Each safety scanner on a mobile robot hangs from one of these, and its aim must survive being taken off and put back. Datum: the chassis plate's top, below the middle of the scanner's back face; x points out through the scanner, y left, z up.

- Scanner: 1.2 kg, centre of mass about 55 mm in front of its back. Two M5 threads in the back, at z = 86 and 121.
- Chassis: M5 threads at (-18, 0), (-54, 14) and (-54, -14). Two 4 mm dowels stand 4 mm out of it, at (-18, -14) and (-54, 0).
- A castor's nut, 21 mm across corners, stands at (-21, 37).
- After refitting, the aim returns within 10 mm at 5 m. The scanner's weight may tip the beam no more than 10 mm at 5 m.
- Twenty a year; damp rooms.

An angle does it: a foot on the plate and an upright behind the scanner, laser-cut from S235 and bent. The weight sets the thickness. It puts 1.2 x 9.81 x 55 = 650 N mm into the upright, and at 4 mm thick and 48 mm wide that tips the scanner about 1 mrad, or 5 mm at 5 m. Two-millimetre sheet would give eight times as much. The width stays about 2 mm clear of the castor's nut.

Screws alone would let the foot shift in its 5.5 mm holes, so the dowels do the aiming, and the scanner stays on its bracket. One fits a reamed 4.03 mm hole, the other a slot of the same width that points at the first, so the pair can't bind. They are 38.6 mm apart, and 0.03 mm of play at each lets the bracket turn 0.8 mrad either way, 8 mm at 5 m from one extreme to the other.

Bending isn't that exact, so the hole is reamed and the slot milled afterwards, in a jig that bears on the upright. The bracket is painted before that: bare S235 would rust in damp rooms, and paint in the hole or slot would use up the 0.03 mm of play. Their bare edges are greased.

The part in CadQuery (millimetres):

```python
"""Sensor bracket."""

from math import atan2, degrees
import cadquery as cq

CLEAR = {2: 2.4, 2.5: 2.9, 3: 3.4, 4: 4.5, 5: 5.5, 6: 6.6, 8: 9, 10: 11, 12: 12.5}
DOWEL_PLAY, DOWEL_SLOT = 0.03, 2  # of two dowels, the second stands in a slot that points at the first
ANGLE_W = 48
ANGLE_T = 4
SENSOR_HOLES = (86, 121)
SCANNER_FOOT, SCANNER_ROWS, SCANNER_SPREAD, SCANNER_DOWEL = 64, (18, 54), 14, (4, 8)  # two dowels aim each scanner and three M5 hold it, beside the castor's head

SCANNER_SCREWS = [(-SCANNER_ROWS[0], 0), (-SCANNER_ROWS[1], -SCANNER_SPREAD), (-SCANNER_ROWS[1], SCANNER_SPREAD)]
SCANNER_DOWELS = [(-SCANNER_ROWS[0], -SCANNER_SPREAD), (-SCANNER_ROWS[1], 0)]


def angle_sheet(width, t, foot, height, holes, foot_holes):
    """An angle whose upright's outer face stands on x = 0. The foot's holes take M5."""
    return (
        cq.Workplane("XZ")
        .moveTo(-foot, 0)
        .lineTo(-2 * t, 0)
        .tangentArcPoint((2 * t, 2 * t))
        .lineTo(0, height)
        .lineTo(-t, height)
        .lineTo(-t, 2 * t)
        .tangentArcPoint((-t, -t))
        .lineTo(-foot, t)
        .close()
        .extrude(width / 2, both=True)
        .edges("|Z and <X")
        .fillet(4)
        .copyWorkplane(cq.Workplane("XY"))
        .pushPoints(foot_holes)
        .circle(CLEAR[5] / 2)
        .cutBlind(t)
        .copyWorkplane(cq.Workplane("YZ"))
        .pushPoints([(0, h) for h in holes])
        .circle(CLEAR[5] / 2)
        .cutBlind(-t)
    )


dowel_d = SCANNER_DOWEL[0] + DOWEL_PLAY
(x1, y1), (x2, y2) = SCANNER_DOWELS
slot_angle = degrees(atan2(y1 - y2, x1 - x2))

bracket = (
    angle_sheet(ANGLE_W, ANGLE_T, SCANNER_FOOT, SENSOR_HOLES[1] + 12, SENSOR_HOLES, SCANNER_SCREWS)
    .copyWorkplane(cq.Workplane("XY"))
    .pushPoints([SCANNER_DOWELS[0]])
    .circle(dowel_d / 2)
    .cutBlind(ANGLE_T)
    .copyWorkplane(cq.Workplane("XY"))
    .pushPoints([SCANNER_DOWELS[1]])
    .slot2D(DOWEL_SLOT + dowel_d, dowel_d, slot_angle)
    .cutBlind(ANGLE_T)
)

result = bracket
```
